The air valves of a glass lifter need a housing that shields them from knocks and falling dust, 200 a year, open at the front for a 340 x 255 mm panel and no wider than the 352 mm between two grips. From the middle of its back, it is held by four M6 screws at x = ±72.5, y = -60 and 45, together with a valve plate inside; a bundle of hoses 25 mm across enters in a grommet for a 35 mm hole at (-109, 10), and three tank ports pass within 19 mm of (22, 24), where the valves' exhaust air and the sound of a low-vacuum whistle must also get out. The tallest valve stands 106 mm above the inside of the back and its knob needs room to turn; the panel's M4 screws lie at x = -160, 0 and 160, y = ±119.5, with two more at the sides that go into separate tabs.

One blank of 1.5 mm DC01, laser-cut and folded, makes the back, four walls and two lips with no tool of its own. The valves hang on their plate, whose screws pass through the back into the supports, so the sheet only has to enclose them.

The box is 340 x 255 mm, flush with its panel, which leaves 6 mm beside each grip. It is 123 mm deep, so the tallest valve clears the panel by about 15 mm.

Top and bottom walls fold inward again as 18 mm lips. Each has three 5.4 mm holes for M4 clinch nuts, because 1.5 mm of sheet is too thin for a useful thread. The side walls have no lip, which lets the press brake close the box. Corners keep a 0.3 mm gap. The tank ports share one 46 mm window, which stays open round them for the exhaust air and the whistle's sound.

The model, in CadQuery:

```python
"""Box."""

import cadquery as cq

CHEEK_X = 80
BOOM_T = 15
BOX_W = 340
BOX_H = 255
BOX_D = 123
SHEET = 1.5
BEND_R = 1.5
BOX_LIP = 18
BOX_GAP = 0.3
BOOM_X = CHEEK_X - BOOM_T / 2
BOX_SCREWS = [(s * BOOM_X, w) for s in (-1, 1) for w in (-60, 45)]
PANEL_EDGE = 8
LIP_SCREWS = [(u, s * (BOX_H / 2 - PANEL_EDGE)) for u in (-160, 0, 160) for s in (-1, 1)]
GROMMET_AT, GROMMET_HOLE = (-109, 10), 35
WINDOW_AT, WINDOW_D = (22, 24), 46  # the tank's ports come in here, exhaust air and the whistle's sound go out
UP = (True, True, False)


def through(points, z, d, thickness):
    """The room that these holes take, from z down through the sheet."""
    return cq.Workplane("XY", origin=(0, 0, z)).pushPoints(points).circle(d / 2).extrude(-(thickness + 1))


BEND = BEND_R + SHEET
CLINCH_HOLE, BOX_HOLE = 5.4, 6.6
WALLS = [(a, BOX_W / 2, BOX_H / 2 - BEND - SHEET, BOX_H / 2 - SHEET - BOX_GAP, 0) for a in (0, 180)]
WALLS += [(a, BOX_H / 2, BOX_W / 2 - BEND - SHEET, BOX_W / 2 - BOX_GAP, BOX_W / 2 - BEND) for a in (90, 270)]


def box_wall(out, foot, half, lip):
    """One wall with its bend; top and bottom have a lip that the panel is screwed to."""
    inner, top, neck = out - SHEET, BOX_D - SHEET, BOX_D - BEND - SHEET
    rim = [(out, BOX_D), (inner, BOX_D)]
    bends = [(inner, SHEET, BEND_R), (out, 0, BEND)]
    steps = [(foot, 0), (foot, BEND + SHEET), (half, BEND + SHEET)]
    if lip:
        rim = [(out, BOX_D), (out - BOX_LIP, BOX_D), (out - BOX_LIP, top), (inner, top)]
        bends += [(inner, top, BEND_R), (out, BOX_D, BEND)]
        steps += [(half, neck), (lip, neck), (lip, BOX_D)]
    else:
        steps += [(half, BOX_D)]

    profile = [(out - BEND - 1, 0), (out, 0), *rim, (inner, SHEET), (out - BEND - 1, SHEET)]
    wall = cq.Workplane("XZ").polyline(profile).close().extrude(half, both=True)
    for x, z, r in bends:
        wall = wall.edges(cq.selectors.NearestToPointSelector((x, 0, z))).fillet(r)

    face = cq.Workplane("YZ").polyline(steps + [(-y, z) for y, z in steps[::-1]]).close().extrude(out + 1)
    return wall.intersect(face)


box = cq.Workplane("XY").box(BOX_W - 2 * BEND, BOX_H - 2 * BEND - 2 * SHEET, SHEET, centered=UP)
box = box.union(cq.Workplane("XY").box(BOX_W - 2 * BEND - 2 * SHEET, BOX_H - 2 * BEND, SHEET, centered=UP))
for turn, *sizes in WALLS:
    box = box.union(box_wall(*sizes).rotate((0, 0, 0), (0, 0, 1), turn))

box = (
    box.cut(through(BOX_SCREWS, SHEET, BOX_HOLE, SHEET))
    .cut(through([GROMMET_AT], SHEET, GROMMET_HOLE, SHEET))
    .cut(through([WINDOW_AT], SHEET, WINDOW_D, SHEET))
    .cut(through(LIP_SCREWS, BOX_D, CLINCH_HOLE, SHEET))
)

result = box
```
